The stator of a 1.8 kW servo motor is a ring of twelve teeth. Each is wound singly, then pushed along the shaft's direction into its neighbours. Design the sheet from which the teeth are stacked, 66 mm high. Radii are from the shaft's axis.

- Rotor: 83.6 mm across, ten poles, up to 3000 rpm, so the field alternates at 250 Hz. Peak torque is 28.7 N m.
- Frame: aluminium, fitted hot, up to 100 C at rated load. Two lands bored 122.00 mm centre the ring; they should grip it lightly when cold. Between them a band 48 mm long and 0.1 mm deep holds epoxy, which bonds the ring to the frame.
- Coil: 34 turns of 1.18 mm wire over 0.25 mm film, in seven rows along the tooth.
- End insulators: two pegs, tapering from 1.94 mm, at radius 56.3 and 2.5 mm either side of the tooth's middle.
- A fixture key 3 mm wide must find the ring's angle from outside.
- The teeth must hold together before the frame goes on.
- 31.7 million sheets a year.

At 250 Hz the core must be laminated. M400-50A of 0.5 mm is stamped, 132 sheets to a tooth. The sheets have no interlocks: they carry a bonding varnish, and each stack is baked solid before it is wound.

The bore is 85 mm, for a gap of 0.7 to the rotor. The tooth is 11.5 mm wide. The yoke is thinnest at the joint, 5.1 mm, a little under the half tooth width whose flux it carries. Tips 20 mm wide leave slot mouths of 2.1 mm. That is too narrow to wind through, but here each tooth is wound alone. Between tip and yoke 9.4 mm is left for the seven rows.

One edge has a round tongue of 1.2 mm radius and the other its socket, 0.01 mm tighter. The tongue is undercut by about a quarter of a millimetre a side, so the ring holds before it is framed. The outside is 122.09, for a shrink of 0.09 on the lands. That only centres the ring: from 20 to 100 C an aluminium frame outgrows the steel by 0.11, so the epoxy has to carry the torque. A notch 3.1 mm wide in the back takes the fixture's key. The two 2 mm peg holes are pierced first and guide the blanking punch.

CAD program (build123d, mm):

```python
"""Stator lamination."""

import math
from build123d import *

SEAT_D = 122
SLOTS = 12
SHEET = 0.5
STATOR_GRIP = 0.09  # on the two lands
STATOR_D, STATOR_BORE = SEAT_D + STATOR_GRIP, 85
TOOTH_W, TIP_W, TIP_X, TIP_SLOPE, YOKE_X = 11.5, 20, 44.6, 22, 54
TONGUE_R, TONGUE_AT, TONGUE_OUT, TONGUE_NECK, TONGUE_GRIP = 1.2, 58.4, 1.1, 0.25, 0.01  # a round dovetail, undercut by 0.25 a side and tight in its socket
KEY_NOTCH_W, KEY_NOTCH_X = 3.1, 59.6  # in each segment's back: the fixture's key clocks the core by it, and it takes up spare epoxy
PEG_HOLE = 2
PEG_AT = (56.3, 2.5)


def polar(radius, angle):
    return radius * math.cos(math.radians(angle)), radius * math.sin(math.radians(angle))


def turn(point, angle):
    return tuple(Vector(point).rotate(Axis.Z, angle))[:2]


def tan(angle):
    return math.tan(math.radians(angle))


PEG_HOLES = [(PEG_AT[0], side * PEG_AT[1]) for side in (-1, 1)]


def outline(corners, plane=Plane.XY):
    """A sketch through corners (u, v); a third number rounds that corner."""
    points = [corner[:2] for corner in corners]
    if sum(a[0] * b[1] - b[0] * a[1] for a, b in zip(points, points[1:] + points[:1])) < 0:
        points.reverse()
    with BuildSketch(plane) as sketch:
        Polygon(*points, align=None)
        for u, v, radius in (corner for corner in corners if len(corner) == 3):
            fillet(sketch.vertices().sort_by_distance((u, v, 0))[0], radius)
    return sketch.sketch


def tooth_tip(half_width):
    """One side of a tooth tip, from inside the bore to the flank."""
    return [(STATOR_BORE / 2 - 3, half_width), (TIP_X - (half_width - TOOTH_W / 2) * tan(TIP_SLOPE), half_width), (TIP_X, TOOTH_W / 2)]


def both_sides(half):
    return half + [(x, -y, *rest) for x, y, *rest in half[::-1]]


edge = 180 / SLOTS
mouth, corner, root = tooth_tip(TIP_W / 2)
with BuildPart() as lamination:
    with BuildSketch() as flat:
        Circle(STATOR_D / 2)
        Circle(STATOR_BORE / 2, mode=Mode.SUBTRACT)
        add(outline(both_sides([mouth, (*corner, 0.4), (*root, 0.4), (YOKE_X, TOOTH_W / 2, 0.4), (YOKE_X, YOKE_X * tan(edge)), polar(STATOR_D, edge)])), mode=Mode.INTERSECT)
        for side, radius, mode in ((1, TONGUE_R, Mode.ADD), (-1, TONGUE_R - TONGUE_GRIP, Mode.SUBTRACT)):  # the dovetail and its socket
            with Locations(turn((TONGUE_AT, TONGUE_OUT), side * edge)):
                Circle(radius, mode=mode)
            fillet(flat.vertices().sort_by_distance((*polar(TONGUE_AT, side * edge), 0))[:2], TONGUE_NECK)
        with Locations((KEY_NOTCH_X, 0)):
            RectangleRounded(KEY_NOTCH_W, KEY_NOTCH_W, 0.3, align=(Align.MIN, Align.CENTER), mode=Mode.SUBTRACT)
        with Locations(*PEG_HOLES):
            Circle(PEG_HOLE / 2, mode=Mode.SUBTRACT)
    extrude(amount=SHEET)

result = lamination.part
```
